A prosthetic hand presses tool handles against its palm with about 80 N, and this piece gives the palm its hold in wet and greasy use. It covers a flat nylon seat 77 mm across the hand, 25 mm long on the little finger's side and 27 mm on the index side, with 3 mm corners. Eight 4.8 mm holes in the seat, 9 to 17 mm from its wrist edge and out to within 1 mm of its ends, give access to the screws that hold the fingers, so a clinic must be able to lift the cover off and fit a new one; 200 a year go into new hands.

Grip and grease together point to nitrile rubber, pressed in a simple two-part mould. The pad takes the seat's full outline, because the outermost screw holes leave less than 1 mm at the ends.

It is 2.4 mm thick. Five round-bottomed grooves, 0.8 mm deep and 4.5 mm apart, run across the hand. They give water a way out from under a handle, and their edges resist slipping toward the fingertips. Under each groove 1.6 mm of rubber remains, which bridges the 4.8 mm holes.

The top edge is rounded by 1.2 mm so that a handle doesn't catch it and start to peel it. The back is plain and flat for a self-adhesive layer. That holds against pressing and sliding, yet lets a technician peel the pad off to reach the screws.

The part in build123d (millimetres):

```python
"""Palm pad. x runs from the hand's base toward the fingertips, so the seat's wrist edge is at x = 70.
y points to the index side, and the flat back lies on z = 0."""

import math
from build123d import *

PALM_PAD = [(70, -38.8, 3), (95, -38.8, 3), (97, 38.2, 3), (70, 38.2, 3)]
PALM_PAD_T = 2.4
RIB_PITCH = 4.5


def path(corners, closed=True):
    """A wire through the corners, each rounded by its radius."""
    spots, edges, ends = [Vector(*c[:2]) for c in corners], [], []
    for k, corner in enumerate(corners):
        here = spots[k]
        if len(corner) < 3:
            ends.append((here, here))
            continue
        a, b = (spots[k - 1] - here).normalized(), (spots[(k + 1) % len(spots)] - here).normalized()
        half = math.acos(a.dot(b)) / 2
        ends.append((here + a * (corner[2] / math.tan(half)), here + b * (corner[2] / math.tan(half))))
        edges.append(Edge.make_three_point_arc(ends[-1][0], here + (a + b).normalized() * (corner[2] / math.sin(half) - corner[2]), ends[-1][1]))
    edges += [Edge.make_line(p[1], q[0]) for p, q in zip(ends, ends[1:] + ends[:closed]) if (p[1] - q[0]).length > 1e-6]
    return Wire.combine(edges)[0]


def outline(corners):
    face = Face(path(corners))
    return face if face.normal_at().Z > 0 else -face


with BuildPart() as pad:
    extrude(outline(PALM_PAD), amount=PALM_PAD_T)
    fillet(pad.edges().group_by(Axis.Z)[-1], 1.2)
    with Locations(*[(PALM_PAD[0][0] + k * RIB_PITCH, 0, PALM_PAD_T) for k in range(1, 6)]):
        Cylinder(0.8, 80, rotation=(90, 0, 0), mode=Mode.SUBTRACT)

result = pad.part
```
